- A pivot pin for the lower side of a water valve's disc; 3000 a year.
- Heights are from the pipe axis, negative downward. The pin goes in from below.
- Disc: a 12.5 mm bore, open at −30 and free up to +10. The driving stem comes down to +12.
- Bearing: a bush for a 12.6 mm journal, from −38.5 to −54.5.
- Body: a 16 mm bore below the bush. A retaining ring in it has its upper face at −63.5.
- Water must not leak past the pin into the open bore below. An O-ring 12.5 × 2 is available for this.
- Load: 2.5 kN sideways from the disc, and 16 bar pushing the pin down. It may turn through 90°.
- The pin must come out from below when the seat is changed, though only its end face can be reached.

The pin is a stepped round, so it is turned from bar. 420 stainless suits the water and the bearing load.

The journal is 12.6 mm. The disc's load acts 8.5 mm from the bush: 2500 × 8.5 = 21 N m, or about 110 MPa in bending. The end in the disc is 12.46 mm, a sliding fit, with a long taper at its tip to find the bore.

A 15.8 mm head fills the body's bore. Water pushes it down with 1.6 × 201 mm² = 322 N, which the retaining ring takes on the end face. The head's upper side stops 0.2 mm short of the bush.

The O-ring lies in a 2.7 mm wide groove in the head, 12.7 mm across at its floor. That leaves 1.65 mm for the 2 mm cord. An M5 thread, 8 mm deep in the end face, takes a screw to pull the pin out.

CAD program (OpenSCAD, mm):

```openscad
// Lower stem. It slides into the disc, and a screw in its head draws it out when the seat is changed.

$fn = 96;

DISC_HALF = 30;
STEM_D = 12.6;
FOOT_BORE = 16;
LOWER_FOOT = -63.5;
LOWER_HEAD = 8.8;
LOWER_SEAT = 12.5;
PULLER_TAP = [5, 8];     // thread, depth
PULLER_THREAD = [0.8, 4.2];  // pitch, tapping drill
RUN = 0.04;

LOWER_STEM = [
    [FOOT_BORE - 1.2, LOWER_FOOT],
    [FOOT_BORE - 0.2, LOWER_FOOT + 0.5],
    [FOOT_BORE - 0.2, LOWER_FOOT + LOWER_HEAD],
    [STEM_D, LOWER_FOOT + LOWER_HEAD],
    [STEM_D, -DISC_HALF - 1],
    [LOWER_SEAT - RUN, -DISC_HALF - 0.5],
    [LOWER_SEAT - RUN, -15],
    [LOWER_SEAT - 1.6, -12]
];
LOWER_TIP = LOWER_STEM[len(LOWER_STEM) - 1][1];
LOWER_GROOVE = [12.7, LOWER_FOOT + 3, 2.7];  // diameter, start and width, for an O-ring 12.5 x 2

function drill_depth(pitch, depth) = round(10 * (depth + 1.6 * pitch)) / 10;

// A solid of revolution through [diameter, height].
module turned(profile) {
    rotate_extrude()
        polygon([for (p = profile) [p[0] / 2, p[1]]]);
}

// A blind tapped hole going up from the origin, with a drill's point.
module tapped(tap, thread) {
    drill = thread[1];
    depth = drill_depth(thread[0], tap[1]);
    turned([
        [0, -1],
        [tap[0], -1],
        [tap[0], tap[1]],
        [drill, tap[1]],
        [drill, depth],
        [0, depth + drill / 2 * tan(20)]
    ]);
}

module groove(d, start, width) {
    turned([[d, start], [d + 6, start], [d + 6, start + width], [d, start + width]]);
}

difference() {
    turned(concat([[0, LOWER_FOOT]], LOWER_STEM, [[0, LOWER_TIP]]));
    groove(LOWER_GROOVE[0], LOWER_GROOVE[1], LOWER_GROOVE[2]);
    translate([0, 0, LOWER_FOOT])
        tapped(PULLER_TAP, PULLER_THREAD);
}
```
